Under a robot's wrist, a hood opens downward at z = 39.5 mm, measured from the centre of the tool face; this part closes it and steadies a bracket that holds an ultrasound probe. The hood's rim spans x = ±46.3 and y = −42.5 to 48 mm with 9 mm corners, has posts for 2.9 mm tapping screws at (x, y) = (−21, ±21), (30, 9.5), (9, 5), (5.5, −9) and (5.5, −31), and carries a hand ridge, 24 mm wide about x = 23 and 9 mm proud of the front, which must run on down this part. The bracket lies on the +x side, with M4 screws at y = −15, z = 66 and 102; the probe takes 5 N in any direction at x = 84, z = 156, water may reach z = 131, and 2,000 are made a year.

Two jobs make two shapes: a 2.5 mm plate that closes the hood, and a hollow shank in the corner next to the bracket. The shank is 36.3 x 47.5 mm at the top and ends at z = 112, clear of the water. The hand ridge runs down its front to z = 109.

The load hardly matters. 5 N at 114 mm below the plate is 0.57 N m, and on the shank's section of about 4,000 mm³ that is 0.14 MPa. ABS is ample, and moulding gives the grip's rounded shape in one shot. Walls are 2.5 mm, with 0.6° of draft, so the core leaves upward.

All six screws pass the plate outside the shank, at least 4.4 mm from its walls, where a long driver reaches them from below.

At the bracket's screws the wall thickens to 4.2 mm for threaded inserts 4 mm long. Their holes lie across the mould's draw and are drilled afterwards.

CAD program (CadQuery, mm):

```python
"""Tool leg."""

import math
import cadquery as cq

BOX_W = 92.6
BOX_FRONT = -42.5
BOX_BACK = 48
BOX_SPLIT = 39.5
BOX_CORNER = 9
BOX_DRAFT = 0.6  # for the moulds, like the seam between hood and leg
BOX_WALL = 2.5
BOX_ROOT = BOX_WALL / 2  # the radius of the inside corners between walls
LEG_X, LEG_BACK, LEG_END = 10, 5, 112
LEG_POSTS = [(-21, -21), (-21, 21), (30, 9.5), (9, 5), (5.5, -9), (5.5, -31)]
GRIP_X = 23
GRIP_W = 24
GRIP_OUT = 9
GRIP_END = 109
PROBE_Y = -15
CLAMP_SCREWS_Z = (14, 28, 66, 102)


def blended(body, branch, radius):
    """Two bodies, with a fillet all round where they meet."""
    shells = [s.val().Shells()[0] for s in (branch, body)]

    def in_crotch(edge):
        points = [cq.Vertex.makeVertex(*edge.positionAt(t).toTuple()) for t in (0.3, 0.7)]
        return all(p.distance(s) < 1e-3 for s in shells for p in points)

    return body.union(branch).edges().filter(in_crotch).fillet(radius)


def rounded_outline(x, y, width, depth, corner):
    outline = cq.Sketch().rect(width, depth).vertices().fillet(corner)
    return cq.Workplane("XY", origin=(x, y, BOX_SPLIT)).placeSketch(outline)


def box_outline(inset=0, left=-BOX_W / 2, back=BOX_BACK):
    return rounded_outline(
        (left + BOX_W / 2) / 2,
        (BOX_FRONT + back) / 2,
        BOX_W / 2 - left - 2 * inset,
        back - BOX_FRONT - 2 * inset,
        BOX_CORNER - inset,
    )


def grip_outline(inset=0):
    return rounded_outline(
        GRIP_X, BOX_FRONT + 3, GRIP_W - 2 * inset, 2 * (GRIP_OUT + 3 - inset), 6 - inset
    )


def drawn_to(z, outline, edge):
    """A body that tapers from the tool's parting line to z, where its edge is rounded."""
    return outline.extrude(z - BOX_SPLIT, taper=BOX_DRAFT).faces(">Z").edges().fillet(edge)


def box_side(z):
    return BOX_W / 2 - abs(z - BOX_SPLIT) * math.tan(math.radians(BOX_DRAFT))


SIDE_INSERTS = [(box_side(z), PROBE_Y, z) for z in CLAMP_SCREWS_Z]  # the bracket splints hood and leg
LEG_INSERTS = SIDE_INSERTS[2:]


def insert_pad(start, end):
    growth = 2 * (end - start) * math.tan(math.radians(BOX_DRAFT))
    return (
        cq.Workplane("XY", origin=(BOX_W / 2, PROBE_Y, start))
        .rect(8.8, 11)
        .workplane(offset=end - start)
        .rect(8.8 + growth, 11 + growth)
        .loft()
    )


def leg_moulding():
    shank = drawn_to(LEG_END, box_outline(0, LEG_X, LEG_BACK), 2)
    room = (
        box_outline(BOX_WALL, LEG_X, LEG_BACK)
        .extrude(LEG_END - BOX_WALL - BOX_SPLIT, taper=BOX_DRAFT)
        .cut(insert_pad(BOX_SPLIT + 15, LEG_END))
        .faces(">Z")
        .edges()
        .fillet(BOX_ROOT)
        .union(drawn_to(GRIP_END - BOX_WALL, grip_outline(BOX_WALL), 2))
    )
    posts = (
        cq.Workplane("XY", origin=(0, 0, BOX_SPLIT))
        .pushPoints(LEG_POSTS)
        .circle(1.6)
        .extrude(BOX_WALL)
    )

    leg = box_outline(-BOX_WALL).extrude(BOX_WALL).union(shank)
    floor = leg.faces("|Z").faces(">Z[1]").val()
    return (
        leg.newObject(floor.innerWires()[0].Edges())
        .fillet(BOX_ROOT)
        .intersect(box_outline().extrude(LEG_END - BOX_SPLIT + 1, taper=BOX_DRAFT))
        .union(blended(shank, drawn_to(GRIP_END, grip_outline(), 4.5), BOX_ROOT))
        .cut(room)
        .cut(posts)
    )


leg = leg_moulding()
for place in LEG_INSERTS:
    leg = leg.cut(cq.Workplane("YZ", origin=place).workplane(offset=1).circle(2.5).extrude(-7))

result = leg
```
